- A carriage slides up and down in a syringe pump. This piece rides on it and breaks a light beam about 2 mm before the top of the travel.
- Carriage: a flat vertical side face, 17 mm long and 6 mm high, with two M2 threads 9 mm apart at mid-height.
- Switch: fixed, open downwards, 7.5 mm beyond the second thread. Its slot is 3 mm wide, centred 0.5 mm outside the carriage's face; the fork is 6 mm long.
- Heights at the top of the travel, above the line of threads: slot mouth 4.7 mm, beam about 6.2 mm, slot end 9.7 mm. With no syringe fitted the carriage rises 1 mm more.
- Load: its own weight only. Indoors.
- 1,500 a year.

The slot's middle lies 0.5 mm outside the carriage's face. A flat sheet of 1 mm screwed to that face therefore runs in the middle, with 1 mm on each side, and needs no bend. Laser-cut 304 is opaque, stiff and needs no finish.

The shape is an L. A bar as high as the carriage's face takes the two screws and reaches past its end to the switch. There a finger 4 mm wide rises 8.2 mm above the screws. At the top of the travel it stands 3.5 mm inside the slot, about 2 mm past the beam. With no syringe it goes 1 mm further and still stops 0.5 mm short of the slot's end.

The holes are plain 2.2 mm clearance holes without slots for adjustment, since "about 2 mm" needs none.

The model, in FreeCAD:

```python
"""Home flag, lying flat: x runs along the carriage's face towards the switch, y up. The line of threads is at y = 1.8, the threads at x = 25.5 and 34.5."""

import FreeCAD as App
import Part
from FreeCAD import Vector

CLEARANCE = {2: 2.2, 2.5: 2.9, 3: 3.4}
MOTOR_X = 67
BELT_PITCH = 2
BELT_TEETH = 57
PULLEY_TEETH = 20
CENTRES = (BELT_TEETH - PULLEY_TEETH) * BELT_PITCH / 2
SCREW_X = MOTOR_X - CENTRES
LEDGE_Z = (-1.2, 4.8)
LEDGE_W = 24
FLAG_T = 1
FLAG_X = 23
FLAG_SCREW_X = (25.5, 34.5)
FLAG_FINGER, FLAG_TOP = 4, 10  # it breaks the beam about 2 mm before the top of the travel
HOME_AT = (12, (LEDGE_W + FLAG_T) / 2)

FLAG_END = SCREW_X + HOME_AT[0] + FLAG_FINGER / 2
FLAG_OUTLINE = [(FLAG_X, LEDGE_Z[0]), (FLAG_END, LEDGE_Z[0]), (FLAG_END, FLAG_TOP), (FLAG_END - FLAG_FINGER, FLAG_TOP), (FLAG_END - FLAG_FINGER, LEDGE_Z[1]), (FLAG_X, LEDGE_Z[1])]
FLAG_HOLES = [(x, sum(LEDGE_Z) / 2) for x in FLAG_SCREW_X]

corners = [Vector(x, y, 0) for x, y in FLAG_OUTLINE]
flag = Part.Face(Part.makePolygon(corners + corners[:1])).extrude(Vector(0, 0, FLAG_T))
for x, y in FLAG_HOLES:
    flag = flag.cut(Part.makeCylinder(CLEARANCE[2] / 2, FLAG_T + 2, Vector(x, y, -1)))

result = flag
Part.show(result)
```
